Needed: a lid for the rear end of a welding transformer, which also carries its 480 V power receptacle. Positions are from the lid's centre.

- Case: inside 164 x 146 mm with 4 mm corners. A weld bead takes up to 1.5 mm along the walls.
- Ledge behind the lid: M5 threads at x = 75, 0, -75 and y = 66, 0, -66, without the centre. Screws are 12 mm long and need 5 mm of thread, through a gasket squeezed to 1.6 mm.
- Receptacle: 44 mm body through the lid; 58 mm square flange outside on its own gasket, held from outside by four M4 screws on a 46 mm square.
- Earth: a ring terminal inside at x = 56, y = 46, on an M6 screw.
- IP54 against splashed water and spatter. The gasket must be pressed evenly.
- 200 a year.

The receptacle and the earth terminal are each screwed on from one side, so the lid has to hold their threads itself. In 5 mm of S235 the M4 threads have about seven turns and the M6 earth thread five, and no nuts are needed inside. The same 5 mm leaves the M5 screws 12 - 5 - 1.6 = 5.4 mm in the ledge. A plate this thick also stays flat between screws 66 to 75 mm apart, which the gasket needs.

It is laser cut flat, then drilled and tapped in a jig, and zinc plated against splashed water.

The outline is 160 x 142 mm, 2 mm inside the case wall all round, so it clears the weld bead. The eight screw holes are 5.5 mm. The receptacle's hole is 45 mm, half a millimetre clear of its body. The M4 and M6 holes go right through the lid, so their screws go in with locking compound that also seals the threads.

CAD program (FreeCAD, mm):

```python
"""Rear cover."""

import FreeCAD as App
import Part
from FreeCAD import Vector

M5_CLEAR = 5.5
CASE_L = 168
CASE_W = 150
CASE_T, CASE_BEND = 2, 4
INSIDE_L, INSIDE_W = CASE_L - 2 * CASE_T, CASE_W - 2 * CASE_T
RING_THREAD = 6
COVER_T = 5
COVER_GAP = 2
COVER_BOND_AT = (56, 46)
PLUG_THREAD = 4
LEDGE_W = 14
COVER_SCREWS = [(i * (INSIDE_L - LEDGE_W) / 2, j * (INSIDE_W - LEDGE_W) / 2) for i in (-1, 0, 1) for j in (-1, 0, 1) if i or j]
PLUG_D = 44
PLUG_PITCH = 46


def hole(x, y, d):
    return Part.makeCylinder(d / 2, COVER_T + 2, Vector(x, y, -1))


length, width = INSIDE_L - 2 * COVER_GAP, INSIDE_W - 2 * COVER_GAP
cover = Part.makeBox(length, width, COVER_T, Vector(-length / 2, -width / 2, 0))
corners = [e for e in cover.Edges if abs(e.CenterOfMass.z - COVER_T / 2) < 1e-6]
cover = cover.makeFillet(CASE_BEND, corners)

holes = [hole(x, y, M5_CLEAR) for x, y in COVER_SCREWS]
holes.append(hole(0, 0, PLUG_D + 1))
holes += [hole(i * PLUG_PITCH / 2, j * PLUG_PITCH / 2, PLUG_THREAD) for i in (-1, 1) for j in (-1, 1)]
holes.append(hole(*COVER_BOND_AT, RING_THREAD))

result = cover.cut(holes)
Part.show(result)
```
